- Datum: on the bracket's rear plane, at the height of the rail groove's floor; x left, z up, forward is -y.
- Holds a camera and a range sensor inside a rover's dome, and comes out for repair.
- Rail in the dome: dovetail groove 22.8 mm wide at its floor, 16.8 at z 6, from y -21 to a closed end at y -35.6. The bracket slides in forward.
- Two M3 thread-forming screws come up at (±4.5, -30).
- Catch: a notch in the rail's top (z 6), 1.7 deep, y -29.6 to -34.4, x 12.1 to 18. A finger reaches up at (25, -29); a lip above stops any arm at z 9.7.
- Camera: 38 x 38 mm, M2 holes 28 mm square, centre x 0, z 39.5, back at y -7.4. Its plug points rearward, 6 mm below centre.
- Range sensor: 28.5 x 23 mm, centre x 32, z 23.5, back at y -19.7; M2 holes at x 22.5 and 41.5, z 31.5.
- Boards weigh 16 g together. 100 a year.

The bracket must click in by hand and then be secured. I print it in PETG on its flat back, so key, latch and standoffs all rise from one 3 mm plate.

The key is 22 mm wide at its foot and 16 at the neck, 0.4 mm clear of the groove on each side. It runs to y -35.6, where the groove's end stops it, and takes both M3 screws in 2.5 mm pilot holes. Gussets brace it to the plate.

Beside it a latch arm 13.5 mm wide reaches forward to y -34, and its tooth drops 1.3 mm into the notch. The arm bends across its layers, the weak direction, so it tapers from 2.2 to 1.2 mm. Lifted by 2.1 mm, where the lip stops it, its stress is about 3 x 2000 x 1.7 x 2.1 / (2 x 31²) = 11 MPa.

The standoffs are 4.4 mm high for the camera and 16.7 for the range sensor. A window of 18 x 22 mm lets the camera's plug through.

The model, in FreeCAD:

```python
"""Camera bracket. The back lies on y = 0 and the key's sole on z = 0."""

import FreeCAD as App
import Part
from FreeCAD import Vector

SIDES = (1, -1)  # left, right
WALL = 3
PLAY = 0.4  # between printed faces that slide
LEAD_IN = 0.4
M2_PILOT, M3_PILOT = 1.7, 2.5  # for screws that form their own thread
CAMERA_Z = 49
RANGE_X = 32
RANGE_Z = 41
BRACKET_W, BRACKET_H, BRACKET_DEPTH = 67, 61, 35.6
BRACKET_X0, BRACKET_Y, RAIL_FLOOR = -20.5, -80, 9.5
RAIL_X1 = 18
RAIL_TOP = 15.5
KEY_FOOT, KEY_NECK, KEY_H = 22, 16, 8
KEY_SCREWS = [(s * 4.5, -110) for s in SIDES]
LATCH_X0, LATCH_X1, LATCH_L, LATCH_ROOT_T, LATCH_TIP_T = 12.5, 26, 34, 2.2, 1.2
TOOTH_L = 4
TOOTH_H = 1.7
CAMERA_HOLES = 28
CAMERA_STANDOFF = 4.4
RANGE_PCB_H = 23
RANGE_CHIP_UP = 8  # the chip lies between the screws, at the end away from the socket
RANGE_HOLES, RANGE_PILOT_L = [(s * 9.5, RANGE_CHIP_UP) for s in SIDES], 5.5
RANGE_STANDOFF = 16.7
STANDOFF_D = 5
WINDOW_W = 18
WINDOW_H = 22
RANGE_PCB_Z = RANGE_Z - RANGE_CHIP_UP
LATCH_Z = RAIL_TOP + PLAY
CAMERA_SCREWS = [(sx * CAMERA_HOLES / 2, sz * CAMERA_HOLES / 2) for sx in SIDES for sz in SIDES]


def dovetail(grow, height):
    """Section of the bracket's key, or of its groove."""
    foot, neck, top = KEY_FOOT / 2 + grow, KEY_NECK / 2 + grow, RAIL_TOP - RAIL_FLOOR
    half = [(foot, 0), (foot, 0.8), (neck, top), (neck, height)]
    return half + [(-x, z) for x, z in reversed(half)]


def extrude_xz(points, y, length):
    """Prism on an (x, z) outline, from y towards the front (-y)."""
    outline = [Vector(x, y, z) for x, z in points]
    return Part.Face(Part.makePolygon(outline + outline[:1])).extrude(Vector(0, -length, 0))


def extrude_yz(points, x, length):
    """Prism on a (y, z) outline, from x towards +x."""
    outline = [Vector(x, y, z) for y, z in points]
    return Part.Face(Part.makePolygon(outline + outline[:1])).extrude(Vector(length, 0, 0))


def round_corners(plate, radius):
    """Fillet the edges that run through a plate along y."""
    return plate.makeFillet(radius, [e for e in plate.Edges if e.BoundBox.YLength > WALL / 2])


x1, camera_z, range_z = BRACKET_X0 + BRACKET_W, CAMERA_Z - RAIL_FLOOR, RANGE_PCB_Z - RAIL_FLOOR
latch_z = LATCH_Z - RAIL_FLOOR

back = extrude_xz([(BRACKET_X0, 0), (LATCH_X1, 0), (x1, range_z - 3), (x1, range_z + RANGE_PCB_H / 2 + 3),
                   (-BRACKET_X0, BRACKET_H), (BRACKET_X0, BRACKET_H)], 0, WALL)
back = round_corners(back, 3)
window = Part.makeBox(WINDOW_W, WALL, WINDOW_H, Vector(-WINDOW_W / 2, -WALL, camera_z - WINDOW_H / 2))
bracket = back.cut(round_corners(window, 2))

# dovetail key
key = extrude_xz(dovetail(0, KEY_H), -WALL, BRACKET_DEPTH - WALL)
key = key.makeChamfer(LEAD_IN, [e for e in key.Edges if e.CenterOfMass.y < -BRACKET_DEPTH + 0.01])

# gussets
gussets = [extrude_yz([(-WALL, KEY_H), (-WALL, KEY_H + 13), (-WALL - 18, KEY_H)],
                      s * (KEY_NECK / 2 - 2) - 1.2, 2.4) for s in SIDES]
bracket = bracket.fuse([key] + gussets).removeSplitter()

for x, y in KEY_SCREWS:
    spot = Vector(x, y - BRACKET_Y, 0)
    bracket = bracket.cut(Part.makeCylinder(M3_PILOT / 2, KEY_H + 1, spot))
    bracket = bracket.cut(Part.makeCone(M3_PILOT / 2 + LEAD_IN, M3_PILOT / 2, LEAD_IN, spot))

# Latch: a tapered arm with a flared root, and a tooth with a ramp in front and a square catch behind
root = latch_z + LATCH_ROOT_T
arm = extrude_yz([(-WALL, latch_z - 1), (-WALL - 3, latch_z), (-LATCH_L, latch_z), (-LATCH_L, latch_z + LATCH_TIP_T),
                  (-WALL - 3, root), (-WALL, root + 1)], LATCH_X0, LATCH_X1 - LATCH_X0)
catch = TOOTH_L - LATCH_L
tooth = extrude_yz([(catch, latch_z), (catch, latch_z - TOOTH_H), (catch - 1.6, latch_z - TOOTH_H),
                    (-LATCH_L, latch_z)], LATCH_X0, RAIL_X1 - LATCH_X0)
bracket = bracket.fuse([arm, tooth]).removeSplitter()

front = Vector(0, -1, 0)
standoffs, pilots = [], []
for spots, height, depth in (([(x, camera_z + z) for x, z in CAMERA_SCREWS], CAMERA_STANDOFF, CAMERA_STANDOFF + WALL),
                             ([(RANGE_X + x, range_z + z) for x, z in RANGE_HOLES], RANGE_STANDOFF, RANGE_PILOT_L)):
    for x, z in spots:
        standoffs.append(Part.makeCone(STANDOFF_D / 2 + 1, STANDOFF_D / 2, 2, Vector(x, -WALL, z), front))
        standoffs.append(Part.makeCylinder(STANDOFF_D / 2, height - 2, Vector(x, -WALL - 2, z), front))
        pilots.append(Part.makeCylinder(M2_PILOT / 2, depth, Vector(x, -WALL - height, z), Vector(0, 1, 0)))
bracket = bracket.fuse(standoffs).removeSplitter().cut(pilots)

result = bracket.removeSplitter()
Part.show(result)
```
